- Job: hold the free end of a calf strap on a leg brace's cuff, and turn to follow the strap's pull.
- The strap is hook-and-loop webbing, 25 mm wide and 2 mm thick. It goes through and folds back on itself.
- The cuff offers a flat round seat, 14 mm in diameter, with a 4.2 mm hole in its middle. A 4 mm rivet goes through it, with room for 5 mm of thickness under its head.
- Load: 160 N from the strap, in the plane of the seat.
- A child's bare hand and thin trousers touch it daily.
- 60 a year.

The part is a flat triangle: a rivet's eye at one end and a bar for the strap at the other. It is printed in PA12, which needs no tool.

The slot is 27 × 3 mm, 1 mm more than the webbing in thickness and 2 mm more in width, so the strap threads easily. The bar outside it is 6 mm wide and 5 mm thick. Taken as a beam on free ends, it sees 160 × 27 / 8 = 540 N mm, or about 19 MPa. PA12 breaks at about 48.

The slot's middle is 15 mm from the rivet, which keeps the webbing clear of the rivet's head. The eye has a 6.5 mm radius and a 4.3 mm hole, so the loop swivels on its 4 mm rivet and lines up with the pull. The outer corners have 6 mm radii, and the edges of outline and slot are rounded by 0.8 mm on both faces for skin and cloth.

The model, in build123d:

```python
"""Strap loop."""

from math import asin, atan2, copysign, cos, degrees, dist, pi, sin
from build123d import *

RIVET_D = 4
LOOP_T = 5
LOOP_W = 36
LOOP_SLOT = 15
LOOP_BAR = 6
STRAP_W = 25
STRAP_T = 2


def runs(path):
    """The straights of a strip that passes round circles (x, y, radius; negative clockwise, 0 at its ends): from, to, heading."""
    straights = []
    for (x0, y0, r0), (x1, y1, r1) in zip(path, path[1:]):
        way = atan2(y1 - y0, x1 - x0) - asin((r1 - r0) / dist((x0, y0), (x1, y1)))
        straights.append(((x0 + r0 * sin(way), y0 - r0 * cos(way)), (x1 + r1 * sin(way), y1 - r1 * cos(way)), way))
    return straights


def wrap(before, after, r):
    """The signed angle through which a strip turns between two straights."""
    return copysign((copysign(1, r) * (after[2] - before[2])) % (2 * pi), r)


def hull(circles):
    """The shape inside a band that runs counter-clockwise round circles; a negative radius makes a hollow."""
    straights = runs([*circles, circles[0]])
    with BuildSketch() as shape:
        with BuildLine():
            for (x, y, r), before, after in zip(circles, straights[-1:] + straights, straights):
                CenterArc((x, y), abs(r), degrees(before[2]) - copysign(90, r), degrees(wrap(before, after, r)))
                Line(*after[:2])
        make_face()
    return shape.sketch


corner, slot = 6, STRAP_T + 1
reach = LOOP_SLOT + slot / 2 + LOOP_BAR - corner
with BuildPart() as loop:
    extrude(hull([(0, 0, 6.5), (reach, corner - LOOP_W / 2, corner), (reach, LOOP_W / 2 - corner, corner)]), LOOP_T, dir=(0, 0, 1))
    with BuildSketch():
        with Locations((LOOP_SLOT, 0)):
            SlotOverall(STRAP_W + 2, slot, rotation=90)
    extrude(amount=LOOP_T, mode=Mode.SUBTRACT)
    fillet(loop.edges().filter_by(Plane.XY), 0.8)
    Hole(RIVET_D / 2 + 0.15)

result = loop.part
```
